A submerged pump sits in an open-fronted sheet-steel box on a tub's wall. This part closes the box and carries its filter.

Heights are from the box's underside, widths from its centre line.

- Box front: flanges out to ±99, 90 high, with M4 nuts at ±93, 76 up.
- Above 91 the box's sides slope back at 43° to the wall, 86 behind the front. The part must cover that opening too.
- Filter: a foam pad 103 x 63 pressed against this part, in a holder with a 136 x 74 flange. It is centred 38.3 up, stands 9.4 off the front face and lifts out upwards. Two separate tabs, welded to this part's front at the holder's sides, guide it and hold it against the pad's push. It needs something to stand on.
- The holder has 28 holes of 8 mm, 7 across and 4 high, at 12 mm pitch.
- Flow: up to 6 L/min.
- The user must see two fill levels, 61 and 127 up.
- Alkaline cleaner. 4,000 a year.

Front, roof and filter support can be one sheet with two bends, so I cut it by laser from 1.21 mm DC01 and fold it.

The sheet is 198 mm wide, the full width of the box's flanges. At the bottom a sill turns outwards and stands 10.8 mm proud of the front face, enough for the filter's 9.4 mm. At 92 mm up the sheet bends back at 43° and follows the box's sides to 2 mm short of the wall. Liquid and dirt run off this slope into the bath.

The holes repeat the holder's pattern, so that liquid goes straight through the pad. They give 28 x 50 = 1,400 mm², and 6 L/min passes at only 7 cm/s. The webs between them are 4 mm, over three thicknesses.

Two 5 mm holes take the screws. The fill levels are 2 mm notches in one side edge, one on the front and one on the slope, which paint can't hide.

CAD program (FreeCAD, mm):

```python
"""Housing cover."""

import FreeCAD as App
import Part
from FreeCAD import Vector
from math import cos, radians, sin, tan

GA18 = 1.21
SCREW_HOLE = 5
RINSE_Z = 732
SOAK_Z = 798  # fill mark for 45 L, the most, in which the work soaks
HOUSING_Z = 671
HOUSING_W = 170
HOUSING_D = 86
HOUSING_H, HOUSING_SLOPE, HOUSING_FLANGE, COVER_SCREW_Z, SILL, MARK = 90, 43, 14, 76, 12, (10, 2)
FILTER_FLANGE = (136, 74)
FILTER_HOLE, FILTER_PITCH, FILTER_GRID = 8, 12, (7, 4)
COVER_SCREW_Y = HOUSING_W / 2 + HOUSING_FLANGE - 6
SIDES = (-1, 1)

MARKS = [(-HOUSING_W / 2 - HOUSING_FLANGE, z - HOUSING_Z) for z in (RINSE_Z, SOAK_Z)]
FILTER_Z = GA18 + FILTER_FLANGE[1] / 2 + 0.1

half, reach, knee = GA18 / 2, HOUSING_D - 2, HOUSING_H + 2
slope = radians(HOUSING_SLOPE)
width = HOUSING_W + 2 * HOUSING_FLANGE

# Section of folded sheet, with sharp bends
miter = half * tan((radians(90) - slope) / 2)
top_x, top_z = reach - half, knee + reach * tan(slope)
dx, dz = half * sin(slope), half * cos(slope)
inside = [(-GA18, GA18), (0, knee - miter)]
outside = [(0, 0), (-GA18, knee + miter)]
points = [
    (-SILL, 0),
    outside[0],
    inside[1],
    (top_x + dx, top_z - dz),
    (top_x - dx, top_z + dz),
    outside[1],
    inside[0],
    (-SILL, GA18),
]
profile = [Vector(x, -width / 2, z) for x, z in points]
cover = Part.Face(Part.makePolygon(profile + profile[:1])).extrude(Vector(0, width, 0))

# The inside radius of the bends is one thickness
for corners, radius in ((inside, GA18), (outside, 2 * GA18)):
    bends = [e for e in cover.Edges
             if any(e.CenterOfMass.distanceToPoint(Vector(x, 0, z)) < 0.01 for x, z in corners)]
    cover = cover.makeFillet(radius, bends)

# Filter holes, screw holes and fill marks
columns, rows = FILTER_GRID
holes = [
    ((i - (columns - 1) / 2) * FILTER_PITCH, FILTER_Z + (j - (rows - 1) / 2) * FILTER_PITCH, FILTER_HOLE)
    for i in range(columns) for j in range(rows)
]
holes += [(s * COVER_SCREW_Y, COVER_SCREW_Z, SCREW_HOLE) for s in SIDES]
cuts = [
    Part.makeCylinder(d / 2, 3 * GA18, Vector(-2 * GA18, y, z), Vector(1, 0, 0))
    for y, z, d in holes
]

y, z = MARKS[0]
cuts.append(Part.makeBox(3 * GA18, MARK[0], MARK[1], Vector(-2 * GA18, y - MARK[0] / 2, z - MARK[1] / 2)))

y, z = MARKS[1]
mark = Part.makeBox(MARK[1], MARK[0], 4 * GA18, Vector(-MARK[1] / 2, -MARK[0] / 2, -2 * GA18))
mark.rotate(Vector(0, 0, 0), Vector(0, 1, 0), -HOUSING_SLOPE)
mark.translate(Vector((z - knee) / tan(slope), y, z))
cuts.append(mark)

result = cover.cut(cuts)
Part.show(result)
```
